At the tip of a robot's arm, a small servo pans the camera and three other instruments, and this part joins them to the servo's disc. Datum is the disc's centre and face. The disc is 21 mm across, with four M3 threads on a 14 mm circle and a centre screw. The camera looks square to the pan axis; it is 42 mm square and 60 mm long, with a 14 mm lens amid four M3 threads, 6 mm deep, on a 30 mm square. A thermometer (M12 barrel, 14 mm collar), a lamp and a microphone (M8 barrels, 10 mm collars) look the same way. Up to 0.5 kg of extra sensors hangs at the lens. The head turns 90° each way and is held in any attitude. One a year.

Everything looks one way and the disc's axis lies square to it, so an L folded from one sheet does the job. It is 5052, which folds well, 2 mm thick and 46 mm wide to cover the camera.

The front plate stands 40 mm from the pan axis, which brings the 60 mm camera back over the disc and balances part of its weight. The lens is 26 mm up, so the camera's underside is 3 mm above the base and clears the disc's screw heads. The instruments share a row at 56 mm, with the thermometer in the middle; its collar passes the camera by 2 mm.

With 0.64 kg at 42 mm the base sees about 10 MPa at the disc. With holes for the camera and the instruments alone, nothing would hold the 0.5 kg of extra sensors. They go on four M3 threads in the front plate, midway between the camera's screws and 15 mm from the lens's axis. The 2 mm sheet gives each thread four turns, which is ample for 5 N; the sensors' screws may enter it by 2 mm at most, as the camera lies right behind. The holes are cut and the threads tapped flat, before the one bend. Black paint finishes it, with the threads plugged.

The part in CadQuery (millimetres):

```python
"""Head bracket."""

import math
import cadquery as cq

CLEAR = {2: 2.4, 3: 3.4, 4: 4.5, 5: 5.5, 6: 6.6, 8: 9, 10: 10.2}  # clearance holes
LEFT = (-1, 0, 0)
AHEAD = (0, 1, 0)


def polar(radius, degrees):
    return radius * math.cos(math.radians(degrees)), radius * math.sin(math.radians(degrees))


def ring_of(count, diameter, first=0):
    return [polar(diameter / 2, first + k * 360 / count) for k in range(count)]


def grid(x, y):
    return [(i * x / 2, j * y / 2) for j in (-1, 1) for i in (-1, 1)]


SHEET_T, BEND_R = 2, 2  # the sheet's thickness, and the radius inside its bend
HORN_HOLES = ring_of(4, 14, 45)
HORN_PILOT = 7
HEAD_W, HEAD_BACK, HEAD_FRONT, HEAD_H, CAMERA_Z = 46, 14, 40, 66, 26  # from the pan servo's horn
CAMERA_HOLES, LENS_HOLE = grid(30, 30), 16
EXTRA_HOLES = ring_of(4, 30)  # for the extra sensors, midway between the camera's screws; the camera lies right behind
HEAD_SENSORS_Z, THERMOMETER, LAMP, MICROPHONE = 56, (0, 12), (-15, 8), (15, 8)  # place across, and thread, of each

HEAD_FACE = cq.Plane((-HEAD_FRONT - SHEET_T, 0, CAMERA_Z), AHEAD, LEFT)  # the lens looks along its z


def make_head_bracket():
    bracket = (
        cq.Workplane("XZ")
        .polyline([
            (-HEAD_FRONT - SHEET_T, HEAD_H),
            (-HEAD_FRONT - SHEET_T, 0),
            (HEAD_BACK, 0),
            (HEAD_BACK, SHEET_T),
            (-HEAD_FRONT, SHEET_T),
            (-HEAD_FRONT, HEAD_H),
        ])
        .close()
        .extrude(HEAD_W / 2, both=True)
        .edges(cq.selectors.NearestToPointSelector((-HEAD_FRONT - SHEET_T, 0, 0)))
        .fillet(BEND_R + SHEET_T)
        .edges(cq.selectors.NearestToPointSelector((-HEAD_FRONT, 0, SHEET_T)))
        .fillet(BEND_R)
        .edges("(|X and >Z) or (|Z and >X)")
        .fillet(4)
    )
    bracket = (
        bracket.copyWorkplane(cq.Workplane("XY", origin=(0, 0, SHEET_T)))
        .pushPoints([(0, 0)])
        .hole(HORN_PILOT, SHEET_T)
        .pushPoints(HORN_HOLES)
        .hole(CLEAR[3], SHEET_T)
    )
    bracket = (
        bracket.copyWorkplane(cq.Workplane(HEAD_FACE))
        .pushPoints([(0, 0)])
        .hole(LENS_HOLE, SHEET_T)
        .pushPoints(CAMERA_HOLES)
        .hole(CLEAR[3], SHEET_T)
        .pushPoints(EXTRA_HOLES)
        .hole(3, SHEET_T)  # M3
    )
    for x, d in (THERMOMETER, LAMP, MICROPHONE):
        bracket = bracket.pushPoints([(x, CAMERA_Z - HEAD_SENSORS_Z)]).hole(d + 0.2, SHEET_T)
    return bracket


result = make_head_bracket()
```
